This lower half of a worm gearbox drives a robot's brush or mop through the chassis floor; three per robot make 600,000 a year. Datum: the output axis on the floor's top; x runs toward the motor. The floor is 2.5 mm thick, with a 17.3 mm hole here and 2.9 mm screws from below at (-4, 13.4) and (38, 25.4). The motor, 24.2 mm with flats 18.3 apart and 30.8 long, lies along x from 22, at y 9 and height 11.15; its front boss is 8 mm, its tabs are behind. A cover meets the case at that height, with 2.2 mm screws at (9, 17.2), (27, -7.4) and (51, 25.4). The output shaft runs in a bush 10 x 13 x 4 above a seal 10 x 14 x 2. A gear turns on a fixed 2 mm pin at (12.6, 0). Gear forces reach 27 N, the motor's torque 9 mN m. Below it is wet and gritty.

Bush, pin and worm must stay in line while the motor warms the case, so I use glass-filled PBT, moulded with 2 mm walls. The split through the motor's axis lets gears and motor drop in from above and lets the mould open without slides.

The motor's flats lie on the case floor, 2 mm up, and keep it from turning; a half-round seat of 8.1 mm takes its boss. The end wall is notched for the tabs. The draft shortens the motor's room by 0.2 mm from the split to the floor. With 30.9 mm at the split, only 30.7 mm would be left at the floor, and the 30.8 mm motor would jam by about 0.1 mm. So I make the room 31.1 mm long at the split, which leaves 30.9 mm at the floor and 0.1 mm of play. The cover's room shortens upward in the same way, so I ask the cover's designer to lengthen it by 0.2 mm at the tabs' end, to 31.1 mm at the split too.

Under the output a 17 mm spigot goes through the chassis hole and centres the drive. From below it has a 14 mm seat for the seal, then a narrower shoulder; from above, a 12.96 mm bore grips the bush. The pin stands in a blind 1.98 mm hole, raised by a small pad to give it 1.9 mm of depth, so no water gets in along it. The pad's top 0.6 mm is stepped in to 3.2 mm across, so that the gate scar under the gear, 2.4 mm from the pin's axis, runs clear of it. The screw bosses run down to the floor.

The model, in build123d:

```python
"""Worm case."""

import math
from build123d import *

DRAFT = 0.6
GATE_ROOM = 0.6  # depth of the reliefs that clear the scars of gates
WALL = 2
PILOT = {2.2: 1.75, 2.9: 2.3, 3.5: 2.8}  # by screw diameter
BOSS = {2.2: 5.4, 2.9: 6.4, 3.5: 8}
PIN_SEAT = 1.98
WORM_GATE = 2.4
WORM_MODULE = 0.6
WORM_D = 6
WORM_TEETH = 20
WORM_Z = 11.15
SPUR_STAGE = (0.6, 12, 30)  # with the worm 50 to 1
MOTOR_X = 22
DRIVE_MOUNTS, DRIVE_LID_SCREWS = [(-4, 13.4), (38, 25.4)], [(9, 17.2), (27, -7.4), (51, 25.4)]
CUT = Mode.SUBTRACT
ASIDE = Mode.PRIVATE


def polar(r, angle, centre=(0, 0)):
    return centre[0] + r * math.cos(math.radians(angle)), centre[1] + r * math.sin(math.radians(angle))


def around(r, azimuth, centre=(0, 0)):
    return polar(r, azimuth - 90, centre)


def rect(x0, x1, y0, y1, r=0, grow=0):
    with BuildSketch() as sketch:
        with Locations(((x0 + x1) / 2, (y0 + y1) / 2)):
            size = abs(x1 - x0) + 2 * grow, abs(y1 - y0) + 2 * grow
            RectangleRounded(*size, r + grow) if r and r + grow > 0 else Rectangle(*size)
    return sketch.sketch


def disc(d, x=0, y=0):
    with BuildSketch() as sketch:
        with Locations((x, y)):
            Circle(d / 2)
    return sketch.sketch


def discs(d, places):
    return [disc(d, *place) for place in places]


def outline(*corners):
    """A polygon through (x, y) or (x, y, corner radius)."""
    with BuildSketch() as sketch:
        Polygon(*[c[:2] for c in corners], align=None)
        for x, y, r in (c for c in corners if len(c) > 2):
            fillet(sketch.vertices().sort_by_distance((x, y, 0))[0], r)
    return sketch.sketch


def belt(*wheels, grow=0):
    """The outline of a belt laid anticlockwise round circles (x, y, r)."""
    wheels = [(x, y, r + grow) for x, y, r in wheels]
    pairs = list(zip(wheels, wheels[1:] + wheels[:1]))
    leave = [math.degrees(math.atan2(b[1] - a[1], b[0] - a[0]) - math.acos((a[2] - b[2]) / math.dist(a[:2], b[:2]))) for a, b in pairs]
    with BuildSketch() as sketch:
        with BuildLine():
            for k, (a, b) in enumerate(pairs):
                wrap = (leave[k] - leave[k - 1]) % 360
                ThreePointArc(*[polar(a[2], leave[k] - wrap * part, a) for part in (1, 0.5, 0)])
                Line(polar(a[2], leave[k], a), polar(b[2], leave[k], b))
        make_face()
    return sketch.sketch


def prism(sketches, start, end, mode=Mode.ADD, on=Plane.XY, draft=DRAFT):
    """Extrudes sketches from one level of a plane to another; the draft narrows them on the way."""
    way = on.z_dir * (end - start)
    solids = [Solid.extrude(on.offset(start) * f, way) for sketch in (sketches if isinstance(sketches, list) else [sketches]) for f in sketch.faces()]
    if draft:
        root = Plane(on.offset(start).origin, z_dir=way)
        solids = [s.draft([f for f in s.faces() if abs(f.normal_at().dot(on.z_dir)) < 0.5], root, draft) for s in solids]
    if mode != ASIDE:
        add(solids, mode=mode)
    return solids[0] if len(solids) == 1 else Compound(solids)


def slab(sketches, start, end, mode=Mode.ADD, on=Plane.XY):
    """A prism without draft."""
    return prism(sketches, start, end, mode, on, 0)


def turned(profile, mode=Mode.ADD, span=(0, 360), at=(0, 0)):
    """Revolves an (r, z) sketch about an upright axis, between two azimuths."""
    plane = Plane((*at, 0), x_dir=(*around(1, span[0]), 0), z_dir=(*around(1, span[0] - 90), 0))
    return revolve(plane * profile.faces()[0], Axis((*at, 0), (0, 0, 1)), span[1] - span[0], mode=mode)


def distance(stage):
    return stage[0] * (stage[1] + stage[2]) / 2


def gate_track(at, r, face, way=-1):
    """Cuts a ring 1.6 wide into the face on which a gear runs, to clear the scar of the gear's gate."""
    turned(rect(r - 0.8, r + 0.8, face, face + way * GATE_ROOM), CUT, at=at)


PINION_X = distance(SPUR_STAGE)
WORM_Y = WORM_D / 2 + WORM_MODULE * WORM_TEETH / 2


def worm_gear_room(grow=0):
    return belt((0, 0, 10.4), (17.5, -4.7, 2.5), (17.5, 10.7, 2.5), (8, 10.7, 2.5), grow=grow)


def worm_motor_room(grow=0):
    """Its size at the split; the draft takes 0.2 off its length on the way to the floor, where the 30.8 long motor must still fit."""
    return rect(MOTOR_X, MOTOR_X + 31.1, WORM_Y - 12.15, WORM_Y + 12.15, 0.5, grow)


def terminal_notch():
    return slab(rect(WORM_Y - 9.5, WORM_Y + 9.5, WORM_Z - 4.2, WORM_Z + 4.2, 3), MOTOR_X + 30, MOTOR_X + 70, ASIDE, Plane.YZ)


def worm_half(gear_end, motor_end):
    """Case or cover from the parting through the motor's axis out to these two inner faces."""
    wall = math.copysign(WALL, gear_end - WORM_Z)
    prism(worm_gear_room(WALL), WORM_Z, gear_end + wall)
    prism(worm_motor_room(WALL), WORM_Z, motor_end + wall)
    prism(worm_gear_room(), WORM_Z, gear_end, CUT)
    prism(worm_motor_room(), WORM_Z, motor_end, CUT)
    slab(disc(8.1, WORM_Y, WORM_Z), MOTOR_X - 3, MOTOR_X + 1, CUT, Plane.YZ)
    add(terminal_notch(), mode=CUT)


with BuildPart() as part:
    prism(discs(BOSS[2.9], DRIVE_MOUNTS) + discs(BOSS[2.2], DRIVE_LID_SCREWS), WORM_Z, 0)
    worm_half(WALL, WALL)
    prism(discs(PILOT[2.9], DRIVE_MOUNTS), 0, WORM_Z - 1.5, CUT)
    prism(discs(PILOT[2.2], DRIVE_LID_SCREWS), WORM_Z, 2, CUT)
    prism(disc(17), 0, -4)
    turned(outline((0, -4), (7, -4), (7, -2), (5.4, -2), (5.4, -1), (6.48, -1), (6.48, WALL), (0, WALL)), CUT)
    slab(disc(5, PINION_X, 0), WALL, 2.9)
    slab(disc(PIN_SEAT, PINION_X, 0), 1, 2.9, CUT)
    gate_track((PINION_X, 0), WORM_GATE, 2.9)

result = part.part
```
